- One side wall of a rail cart's box beam, from between the axles past the wheel to the cart's end.
- Datum: the axle's centre, y toward the cart's end, z up.
- Deck underside: z = 342. End panel: y = 1,389.
- At y = −1,175 it meets the next web, whose lower edge is at z = −90.
- A bearing pad, 280 long and 60 wide, lies centred under it with its top at z = 107. The axle box hangs below the pad.
- M20 threads run right through the pad at y = ±108 and are tapped from below after welding.
- A 10 mm lower flange follows the deep part's edge; it is bent to an inside radius of 16.
- Loads: 11 kN up through the pad; 2.3 kN m of bending over the axle from the overhanging end.
- 240 a year, painted.

The wall should be deep at mid-span, but over the axle box only 235 mm is left between pad and deck. I cut both depths in one piece from 8 mm S235 plate by laser, so no joint falls near the wheel.

The deep part is 432 high. At y = −377 the lower edge turns up at 45° and reaches pad height at y = −180, 40 clear of the pad's end. The corner at the foot of this ramp is rounded to 16, so the bent flange lies against it.

Two open slots, 44 wide and 40 high, stand over the pad's threads and give the tap room to run through. They leave 195 of depth, the weakest section: 2.3 kN m over 8 × 195² / 6 = 50,700 mm³ is 45 MPa.

Beyond the wheel the web stays shallow out to the end panel.

CAD program (CadQuery, mm):

```python
"""End web. Deep between the wheels and shallow beyond them. The origin lies on the axle.
Drawn flat: x runs toward the cart's end (the brief's y), y runs up (the brief's z), and the thickness lies along z."""

import math
import cadquery as cq

RAIL_H = 90
LENGTH = 9200
DECK_Z, DECK_T = RAIL_H + 500, 8
UNDER_DECK = DECK_Z - DECK_T
HEM_Z = RAIL_H + 50  # lower edge of panels, skirts and beams
SET_BACK = 5  # of panels and skirts behind the deck's edge
PANEL_T = 6
PANEL_Y = LENGTH / 2 - SET_BACK
FRAME_END = PANEL_Y - PANEL_T
AXLE_Y = 3200
TREAD_D = 300
AXLE_Z = RAIL_H + TREAD_D / 2
BOX_R = 80
BOX_BOLT = 108
WEB_T = 8
FLANGE_T = 10
FLANGE_BEND = 16
PAD_T = 27
WEB_Z, NOSE_Z = HEM_Z + FLANGE_T, AXLE_Z + BOX_R + PAD_T  # the webs' lower edge, between the wheels and beyond them
WEB_JOINT = 2025
RAMP_TOP = AXLE_Y - 180
RAMP_ANGLE = 45
RAMP_FOOT = RAMP_TOP - (NOSE_Z - WEB_Z) / math.tan(math.radians(RAMP_ANGLE))

corners = [(WEB_JOINT, WEB_Z), (RAMP_FOOT, WEB_Z), (RAMP_TOP, NOSE_Z), (FRAME_END, NOSE_Z), (FRAME_END, UNDER_DECK), (WEB_JOINT, UNDER_DECK)]
web = (
    cq.Workplane("XY")
    .polyline([(y - AXLE_Y, z - AXLE_Z) for y, z in corners])
    .close()
    .extrude(WEB_T)
    .edges("|Z")
    .edges("<Y")
    .edges(">X")
    .fillet(FLANGE_BEND)
)
# room for the tap over each bolt
slots = (
    cq.Workplane("XY")
    .pushPoints([(-BOX_BOLT, NOSE_Z - AXLE_Z), (BOX_BOLT, NOSE_Z - AXLE_Z)])
    .slot2D(80, 44, 90)
    .extrude(WEB_T)
)

result = web.cut(slots)
```
